The sprung bumper of a delivery robot slides on two rods. Each rod runs in two of these blocks, 100 mm apart, under a 3 mm steel shelf. Use one design for all four places.

Measured down from the shelf's underside, the 12 mm rod's axis is at 30 mm. It runs in a ball bush, 21 mm outside and 30 mm long. Directly below, at 53 mm, a front block holds an M12 × 1 limit switch parallel to the rod; in a rear block the switch's lead passes there. Screws come from above through two 4.5 mm holes, 16 mm apart across the rod.

A coil spring of 30 mm outside diameter bears on the front block's face, round the rod. A hard knock drives a 25 mm rubber sleeve against the same face with 1.4 kN. Dry indoor use; 1200 a year.

The bush needs an accurate bore and the switch a parallel thread, so the block is milled from 6061-T6, with both made in one holding.

It is 32 mm wide, enough to seat the 30 mm spring, and leaves 5.5 mm beside the bush. The bore is 30 mm deep in a 32 mm long block. The last 2 mm close to a 14 mm hole, a lip that stops the bush when the rubber sleeve hits it. In shear round 21 mm, 1.4 kN gives about 11 MPa.

The switch hole runs right through, so the same block also passes the lead at the rear. There is 6.5 mm of metal between it and the bush and 6 mm below it, which makes the block 65 mm high. Two blind M4 threads, 11 mm deep, take the screws from above and end well short of the bore. The lower edges are rounded by 8 mm.

The part in CadQuery (millimetres):

```python
"""Guide block. Hangs under the chassis; its origin is on top, at the back."""

import cadquery as cq

SIDES = (1, -1)
PITCH = {3: 0.5, 4: 0.7, 5: 0.8, 6: 1, 8: 1.25}
LEAD_IN = 0.5
GUIDE_Z = 125
GUIDE_BLOCK, GUIDE_LIP_D, GUIDE_SCREWS, GUIDE_TAP = (32, 32, 65), 14, 16, 11
SWITCH_Z = 102
SWITCH_D = 12
CASTOR_H = 155
BUSH_D = 21
BUSH_L = 30


def drilled_depth(d, depth):
    return depth + 3 * PITCH[d]


def tapped(body, places, d, depth):
    """Blind threads, each with its core hole running on."""
    core = round(d - PITCH[d] + 0.01, 1)
    end = drilled_depth(d, depth)
    thread = (
        cq.Workplane("XZ")
        .polyline([
            (0, 0),
            (d / 2, 0),
            (d / 2, -depth),
            (core / 2, -depth),
            (core / 2, -end),
            (0, -end - 0.3 * core),
        ])
        .close()
        .revolve(360, (0, 0, 0), (0, 1, 0))
    )
    for place in places:
        body = body.cut(thread.translate(place))
    return body


block = (
    cq.Workplane("XY")
    .box(*GUIDE_BLOCK)
    .translate((0, -GUIDE_BLOCK[1] / 2, -GUIDE_BLOCK[2] / 2))
    .edges("|Y and <Z")
    .fillet(8)
)
block = (
    block.faces("<Y")
    .workplane(origin=(0, -GUIDE_BLOCK[1], GUIDE_Z - CASTOR_H))
    .cboreHole(GUIDE_LIP_D, BUSH_D, BUSH_L)  # H7
)
block = block.faces("<Y").edges(cq.selectors.RadiusNthSelector(-1)).chamfer(LEAD_IN)
block = (
    block.faces(">Y")
    .workplane(origin=(0, 0, SWITCH_Z - CASTOR_H))
    .hole(SWITCH_D)  # M12 x 1 for the switch; in a rear block, the way for its lead
)
block = tapped(block, [(s * GUIDE_SCREWS / 2, -GUIDE_BLOCK[1] / 2, 0) for s in SIDES], 4, GUIDE_TAP)

result = block
```
